This plate closes the underside of a small quadcopter's frame and carries its battery. Measured from the craft's centre, x forward, four arms lie on top of it, each held by M3 screws at (±15.25, ±15.25) and (±24.1, ±24.8) mm; each rotor lifts with 8 N, 78 mm beyond the outer screw. The 235 g battery hangs below on two straps, one 20 mm wide at x = -1 and one 10 mm wide at x = -55, and the wide one must not creep along. Two M3 posts for a coiled cable stand at x = 84 and 99 on the centre line, and a 22 x 13 mm receiver sits at x = 59. Screws with 5.7 mm heads at (±38, ±9.5) and (-82, ±9.5), in the plate above, must be reachable from below. It works in dry air, mass matters, and we need three a year.

Each rotor levers its arm about the outer screw, so the arm's inner end presses on this plate with 8 x 78 / 13 = 48 N. A flat sheet of 7075, 2 mm thick, takes that between screws, and routing it needs no tooling for three a year.

Ears reach 31 mm from the centre line and leave 4.6 mm of metal outside each arm screw hole. Between the ears the plate narrows to 44 mm, and these shoulders keep the wide strap in place. Behind them a 32 mm tongue takes the narrow strap and stops at x = -66, short of the rear screws. The four screws at x = ±38 are reached through 7 mm holes.

The nose is only 8 mm wide, since it carries just a light cable and two aerials; 2.4 mm of metal remains on each side of its 3.2 mm holes. Two 20 x 6 mm slots save mass. Corners have a 4 mm radius, or 2.5 mm at the nose, which a small cutter follows easily.

The model, in build123d:

```python
"""Bottom plate."""

import math
from build123d import *

CUT = Mode.SUBTRACT
QUARTERS = [(-1, -1), (1, -1), (1, 1), (-1, 1)]
M3_CLEAR = 3.2
PLATE_T = 2
STACK_PITCH = 30.5  # flight stack standard: M3 on a 30.5 mm square
ARM_ANGLE = 47
ARM_BOLT = 13  # from the stack screw to the outer screw
WAIST_X, WAIST_Y, EAR_X, EAR_Y = 13.5, 22, (19.5, 31.5), 31
TONGUE_W = 32
BOTTOM_ENDS = (-66, 74)
NOSE_W = 8
NOSE_POST_X = (84, 99)
PLATE_CORNER = 4
VENT_L, VENT_W = 20, 6  # lightening slots
BOTTOM_VENTS = [-48, 0]
FRAME_POST_X = 38
FRAME_POST_Y = 9.5
ACCESS_D = 7  # holes under the frame posts' screws


def arm_place(a, b):
    """An arm's origin on its stack screw, with x toward the motor."""
    heading = math.atan2(b * math.sin(math.radians(ARM_ANGLE)), a * math.cos(math.radians(ARM_ANGLE)))
    return Pos(a * STACK_PITCH / 2, b * STACK_PITCH / 2) * Rot(0, 0, math.degrees(heading))


def at(place, x=0, y=0, z=0):
    return (place * Pos(x, y, z)).position


STACK_HOLES = [(a * STACK_PITCH / 2, b * STACK_PITCH / 2) for a, b in QUARTERS]
ARM_HOLES = [tuple(at(arm_place(a, b), ARM_BOLT))[:2] for a, b in QUARTERS]
DECK_SCREWS = [(a * FRAME_POST_X, b * FRAME_POST_Y) for a, b in QUARTERS]


def eared_plate(ends, width, vents, nose=()):
    """The plate's outline, with ears under the arms and its lightening slots."""
    half = [(ends[1], width / 2), (EAR_X[1], width / 2), (EAR_X[1], EAR_Y), (EAR_X[0], EAR_Y), (WAIST_X, WAIST_Y)]
    half = [*nose, *half, *[(-x, y) for x, y in half[:0:-1]], (ends[0], width / 2)]
    with BuildSketch() as outline:
        Polygon(*half, *[(x, -y) for x, y in half[::-1]], align=None)
        fillet(outline.vertices().filter_by(lambda v: abs(v.Y) > NOSE_W), PLATE_CORNER)
        if nose:
            fillet(outline.vertices().filter_by(lambda v: abs(v.Y) < NOSE_W), NOSE_W / 4 + 0.5)
        with Locations(*[(x, 0) for x in vents]):
            SlotOverall(VENT_L, VENT_W, rotation=90, mode=CUT)
    return outline.sketch


with BuildPart() as plate:
    nose = [(NOSE_POST_X[1] + NOSE_W / 2 + 0.5, NOSE_W / 2), (BOTTOM_ENDS[1], NOSE_W / 2)]
    extrude(eared_plate(BOTTOM_ENDS, TONGUE_W, BOTTOM_VENTS, nose), amount=PLATE_T)
    with Locations(*STACK_HOLES, *ARM_HOLES, *[(x, 0) for x in NOSE_POST_X]):
        Hole(M3_CLEAR / 2)
    with Locations(*DECK_SCREWS):
        Hole(ACCESS_D / 2)

result = plate.part
```
